- Joins a quadcopter's arm, one rotor motor and one landing leg.
- Datum: centre of the motor's flat underside; x outward along the arm, z up.
- Motor: 35 mm across. M3 threads, 5 mm deep, on a 19 mm circle at 45 and 225 degrees, and on a 25 mm circle at 135 and 315 degrees. The shaft's end needs room in the middle.
- Arm: 12 mm square tube, axis at z −4, ending at x −32. It has a vertical M3 hole at x −46.
- Leg: flat plate, 3 mm thick, upright along the arm. Its top edge lies at z −7, from x −28 to 19; one M3 hole crosses it at x −4, z −32.
- Loads: 15 N of lift and 0.28 N m from the motor; 64 N upward through the leg at x −19 in a hard landing.
- Light weight matters. 80 a year.

Three neighbours meet here in three directions. Printed PA12 makes the joint in one piece, without a mould for 80 a year.

The seat is 7 mm thick, so its underside meets the leg's top edge and takes the landing directly. Next to the arm's socket it is about 20 mm wide: 64 N × 10 mm over 160 mm³ is 4 MPa. Recesses of 3.2 mm sink the motor's screw heads and leave 3.8 mm of grip, so an M3 × 8 screw enters the motor by 4.2 mm and does not bottom. A 9 mm recess clears the shaft.

The socket is 12.3 mm square inside and 28 mm deep, with walls of 2 mm. One M3 bolt through the arm keeps it on.

A 4 mm fin hangs under the seat, and the leg is bolted flat to its side. The fin runs between the motor's screws, so a key still reaches them. Heat from the motor is to be tested.

CAD program (build123d, mm):

```python
"""Motor mount. The origin lies under the motor; the boom comes from -x."""

import math
from build123d import *

Y = Vector(0, 1, 0)
Z = Vector(0, 0, 1)
CLEAR = {3: 3.4, 4: 4.5, 5: 5.5, 6: 6.6, 8: 9, 10: 11}  # ISO 273 clearance holes
BOOM = 12
BOOM_Z = -4
BOOM_END = 32
BOOM_PIN = 14
SEAT_D, SEAT_T, FIN_T, LEG_SCREW = 44, 7, 4, (-4, -32)
ROTOR_HOLES = (19, 25)  # 35 mm outrunner


def sin(degrees):
    return math.sin(math.radians(degrees))


def cos(degrees):
    return math.cos(math.radians(degrees))


def polar(r, degrees):
    return r * cos(degrees), r * sin(degrees)


DOWN = (Align.CENTER, Align.CENTER, Align.MAX)
CUT = Mode.SUBTRACT


def spot(at, way=Z, x=None):
    """A place whose z axis points along way."""
    return Location(Plane(Vector(at), x_dir=x, z_dir=way))


def holes(d, points, way=Z, depth=None):
    """Holes that enter from the side way; without a depth they go through."""
    with Locations(*[spot(p, way) for p in points]):
        Cylinder(d / 2, depth or 1500, align=DOWN if depth else Align.CENTER, mode=CUT)


def block(size, at, r=0, mode=Mode.ADD):
    """A block that stands on at, with its upright edges rounded."""
    with BuildSketch(Plane(Vector(at))) as base:
        RectangleRounded(*size[:2], r) if r else Rectangle(*size[:2])
    extrude(base.sketch, amount=size[2], mode=mode)


def outline(corners, r=0):
    """A polygon; a third number at a corner is its radius."""
    with BuildSketch(mode=Mode.PRIVATE) as shape:
        Polygon(*[c[:2] for c in corners], align=None)
        for c in corners:
            if radius := c[2] if len(c) > 2 else r:
                fillet(shape.vertices().sort_by_distance((*c[:2], 0))[0], radius)
    return shape.sketch


def slab(plane, corners, t, r=0, mode=Mode.ADD):
    extrude(plane * outline(corners, r), amount=t, dir=plane.z_dir, mode=mode)


def rotor_screws():
    return [polar(d / 2, 45 + 90 * k + 180 * j) for k, d in enumerate(ROTOR_HOLES) for j in (0, 1)]


size, length = BOOM + 4.4, 28
with BuildPart() as mount:
    slab(Plane.XY.offset(-SEAT_T), [(-BOOM_END, -size / 2), (-12, -SEAT_D / 2 + 3, 8), (12, -SEAT_D / 2 + 3, 8), (SEAT_D / 2 + 3, -6, 4), (SEAT_D / 2 + 3, 6, 4), (12, SEAT_D / 2 - 3, 8), (-12, SEAT_D / 2 - 3, 8), (-BOOM_END, size / 2)], SEAT_T)
    block((length + 3, size, size), (3 - BOOM_END - (length + 3) / 2, 0, BOOM_Z - size / 2))
    block((length, BOOM + 0.3, BOOM + 0.3), (-BOOM_END - length / 2, 0, BOOM_Z - BOOM / 2 - 0.15), mode=CUT)
    slab(Plane.XZ.offset(-FIN_T / 2), [(-20, -SEAT_T, 0), (14, -SEAT_T, 0), (LEG_SCREW[0] + 6, LEG_SCREW[1] - 14, 4), (LEG_SCREW[0] - 7, LEG_SCREW[1] - 14, 4)], FIN_T)
    holes(CLEAR[3], [*rotor_screws(), (-BOOM_END - BOOM_PIN, 0)])
    holes(6.2, [(*p, -SEAT_T) for p in rotor_screws()], -Z, 3.2)
    holes(9, [(0, 0, 0)], Z, 3)
    holes(CLEAR[3], [(LEG_SCREW[0], 0, LEG_SCREW[1])], Y)

result = mount.part
```
